A drone's arm is held at two stations between the hub's plates, each time by a split clamp. This part is the half on the side where the arm lies farther from the plate. Heights are from that plate's face.
- The arm is a 25 mm tube with a 1 mm wall. Its axis crosses the clamp's middle at 22.5 mm and slopes by 4.5°.
- The opposite half closes onto it with two M3 screws, 16 mm to one side of the axis and 17.5 mm to the other. They reach 8 mm into this part.
- Two M3 screws hold it to the plate at the same two positions, reaching up to 7.5 mm in.
- A 3 x 12 mm dowel on the centre line locates it: at one station it stands 2.5 mm into the plate, at the other 2 mm into the arm, through its wall.
- Rotor thrust loads a station with up to 292 N across the split.
- 800 a year.

One half has to serve both stations, so the dowel hole runs right through, from the plate's face to the seat. Drilled 2.8 mm and reamed to 2.98 mm, it grips the dowel wherever it stands; a drill alone can cut oversize by as much as the 0.02 mm of grip.

The body is a 42 x 8 mm block of 6061, milled because the seat slopes by 4.5° to the foot. It stops 0.5 mm short of the arm's axis, so that the screws close on the tube before the halves meet. Over 25 x 8 mm of seat, 292 N presses with only 1.5 MPa, so 8 mm is thick enough.

Both pairs of screws share two positions. Each gets one 2.5 mm core hole right through, threaded M3 for 10 mm from either end. At least 2 mm of metal stays between thread and seat, and between thread and outer side. Because the positions are uneven, the half fits one way round only, and the slope cannot be reversed by mistake.

The part in CadQuery (millimetres):

```python
"""Deep clamp. Tapped from both ends, for the closing screws and for the plate's. Its dowel keys the arm at the inner station, and enters the lower plate at the outer."""

from math import cos, radians, sin, tan
import cadquery as cq

DIHEDRAL = 4.5
HUB_GAP = 38
CLAMP_STATIONS = (125, 215)
DEEP_WIDE = 42
CLAMP_THICK = 8
CLAMP_SLIT = 1
CLAMP_CORNER = 3
CLAMP_SCREWS = (16, -17.5)
CLAMP_TAPPED = 10
DOWEL_TIGHT = 2.98
CLAMP_RISE = (CLAMP_STATIONS[1] - CLAMP_STATIONS[0]) / 2 * tan(radians(DIHEDRAL))
DEEP = HUB_GAP / 2 + CLAMP_RISE
ARM_D = 25
CLOSING_HOLES = [(0, side) for side in CLAMP_SCREWS]


def clamp_blank(wide, height):
    """Half of a split clamp. It stands on its plate at z = 0; the arm's axis passes at that height and rises toward +x."""
    along_arm = cq.Plane(
        origin=(0, 0, height),
        xDir=(0, 1, 0),
        normal=(cos(radians(DIHEDRAL)), 0, sin(radians(DIHEDRAL))),
    )
    arm = cq.Workplane(along_arm).circle(ARM_D / 2).extrude(CLAMP_THICK, both=True)
    return (
        cq.Workplane("XY")
        .box(CLAMP_THICK, wide, height - CLAMP_SLIT / 2, centered=(True, True, False))
        .edges("|Z")
        .fillet(CLAMP_CORNER)
        .cut(arm)
    )


bottom = cq.Workplane("XY")
top = cq.Workplane("XY", origin=(0, 0, DEEP - CLAMP_SLIT / 2))

clamp = (
    clamp_blank(DEEP_WIDE, DEEP)
    .copyWorkplane(bottom)
    .pushPoints(CLOSING_HOLES)
    .circle(2.5 / 2)
    .cutThruAll()
    .copyWorkplane(bottom)
    .pushPoints(CLOSING_HOLES)
    .circle(3 / 2)
    .cutBlind(CLAMP_TAPPED)
    .copyWorkplane(top)
    .pushPoints(CLOSING_HOLES)
    .circle(3 / 2)
    .cutBlind(-CLAMP_TAPPED)
    .copyWorkplane(bottom)
    .circle(DOWEL_TIGHT / 2)
    .cutThruAll()
)

result = clamp
```
